Each arm of a spraying drone is a round tube held at its inner end by two split clamps. This part is the upper half of such a clamp. Heights and distances count from the tube's axis.

- The tube is 34.93 mm in outside diameter.
- The lower half ends 0.5 mm below the axis and has an M4 thread 22 mm to each side of it.
- A flat plate lies 22 mm above the axis, over this part. Screws come down through the plate.
- The two clamps of an arm stand 44 mm apart along the tube.
- At peak lift, 128 N acts 672 mm outboard of the inner clamp. The tube then presses up into the outer cap with 128 x 672 / 44 = 1.96 kN.
- The tube must be gripped before the parting faces touch.
- Pesticide mist may reach it.
- 1,600 are needed a year.

The cap has to grip a tube and pass 1.96 kN up into a plate. I mill it from 6061-T6 as one constant profile, 54 mm wide and 10 mm thick along the tube. Over that thickness the tube bears with 1,960 / (34.9 x 10) = 5.6 MPa.

The flat top lies against the plate, which backs the crown, the 4.5 mm of metal over the tube. The lower face stops 0.5 mm above the axis. With the lower half this leaves a 1 mm gap, so the screws squeeze the tube and not the parting faces.

Two 4.5 mm holes, 22 mm to each side, clear the M4 screws, which share the load at 0.98 kN each. They leave about 2 mm of metal beside the bore. The bore's mouth has 0.5 mm chamfers so that its edges do not score the tube. The milled cap is black anodised against the pesticide mist.

The model, in build123d:

```python
"""Root cap, drawn upside down: the tube's axis is at z = 0, and the flat top that meets the plate is at z = -22."""

import math
from build123d import *

CLEAR = {3: 3.4, 4: 4.5, 5: 5.5}
LEAD_IN, SPLIT = 0.5, 1  # chamfer of the bore's edges; gap between the clamp's halves
ROOT_W = 54
ROOT_T = 10
ROOT_H = 22
ROOT_SCREW = 22
INNER_D = 34.925


def root_half():
    """One half of an arm's root clamp, below the tube's axis, which is x."""
    with BuildSketch(Plane.YZ) as half:
        with Locations((0, -(ROOT_H + SPLIT / 2) / 2)):
            RectangleRounded(ROOT_W, ROOT_H - SPLIT / 2, 1)
        Circle(INNER_D / 2, mode=Mode.SUBTRACT)
        chamfer(half.vertices().filter_by(lambda v: abs(math.hypot(v.X, v.Y) - INNER_D / 2) < 0.01), LEAD_IN)
    return half.sketch


with BuildPart() as cap:
    extrude(root_half(), amount=ROOT_T / 2, both=True)
    with GridLocations(0, 2 * ROOT_SCREW, 1, 2):
        Hole(CLEAR[4] / 2)

result = cap.part
```
